The belt housing of a milling spindle has an opening in its front, through which fitters reach belt and pulley; something must close it against fingers, chips and splashes. Heights are from the spindle axis. The opening is 86 mm wide and runs from 90 to 272.5 mm. Around it lies a flat machined face, 152.3 mm wide, from a step at 69.5 mm up to the housing's top edge at 283.7 mm, with its top corners cut off at 45 degrees, 8.2 mm along each edge. Four M5 threads sit at ±50 mm, at heights of 82 and 268 mm. It carries no load beyond a knock or a hand leaning on it, and comes off whenever the belt is tensioned. 300 a year.

A flat plate is enough, because the housing already offers a flat face and there is no pressure to hold. I laser-cut it from mild steel sheet, 3.04 mm thick, which stays flat under a leaning hand and needs no folds or ribs. No tool has to be paid for.

The plate covers the whole machined face, not just the opening, so it ends flush with the housing's sides and top and no bare iron shows. At the bottom it starts at 70 mm, 0.5 mm clear of the step, so the coating can't jam there. It overlaps the opening by 33 mm at each side, which keeps splashes out without a gasket.

Four 5.5 mm holes take M5 screws with 0.25 mm of play all round. The outline's corners are rounded to 1 mm, since a fitter handles the plate often. Powder coating protects it from coolant.

CAD program (build123d, mm):

```python
"""Cover."""

from math import radians, tan
from typing import NamedTuple
from build123d import *

REAR = (0, 0, 1)
PITCH = {4: 0.7, 5: 0.8, 6: 1, 8: 1.25, 10: 1.5, 12: 1.75}
DRAFT = 1  # degrees, on the housing's sides and top, which narrow toward the front
CASE_T = 84
CASE_W = 155
CASE_HIGH = 285
CASE_BEVEL = 9
COVER_SEAT = 7
COVER_T = 3.04
COVER_LOW = 70


class Holes(NamedTuple):
    """Like holes from places along way. kind: drill, flat (square floor), sink (a cone) or tap (drilled on to core)."""
    places: list
    way: tuple
    d: float
    depth: float
    kind: str = "drill"
    pitch: float = 0
    core: float = 0

    def seats(self, lift=0):
        return [Plane(Vector(p) - Vector(self.way).normalized() * lift, z_dir=-Vector(self.way)).location for p in self.places]


def tapped(places, way, d, depth, pitch=0, core=0):
    pitch = pitch or PITCH[d]
    return Holes(places, way, d, depth, "tap", pitch, core or depth + 2.5 * pitch)


def drill(*patterns):
    """Cuts the holes into the part that is being built."""
    for holes in patterns:
        with Locations(*holes.seats()):
            if holes.kind == "sink":
                Cone(0, holes.d / 2, holes.depth, align=BELOW, mode=Mode.SUBTRACT)
            else:
                Cylinder(holes.d / 2, holes.depth, align=BELOW, mode=Mode.SUBTRACT)
            if holes.kind == "tap":
                Cylinder(round(holes.d - holes.pitch + 0.01, 1) / 2, holes.core, align=BELOW, mode=Mode.SUBTRACT)


BELOW = (Align.CENTER, Align.CENTER, Align.MAX)


def pairs(z, *spots):
    return [(side * x, y, z) for x, y in spots for side in (-1, 1)]


def moved(holes, z):
    return [(x, y, z) for x, y, _ in holes.places]


def bevelled(width, low, high, bevel):
    """A rectangle with its upper corners cut off."""
    x = width / 2
    return [(-x, low), (x, low), (x, high - bevel), (x - bevel, high), (bevel - x, high), (-x, high - bevel)]


CASE_TAPER = tan(radians(DRAFT))
CASE_COVER_TAPS = tapped(pairs(COVER_SEAT, (50, 82), (50, 268)), REAR, 5, 15)
COVER_INSET = (CASE_T - COVER_SEAT) * CASE_TAPER
COVER_HOLES = Holes(moved(CASE_COVER_TAPS, 0), REAR, 5.5, COVER_T)

with BuildPart() as cover:
    with BuildSketch() as sheet:
        Polygon(*bevelled(CASE_W - 2 * COVER_INSET, COVER_LOW, CASE_HIGH - COVER_INSET, CASE_BEVEL - 0.6 * COVER_INSET), align=None)
        fillet(sheet.vertices(), 1)
    extrude(amount=COVER_T)
    drill(COVER_HOLES)

result = cover.part
```
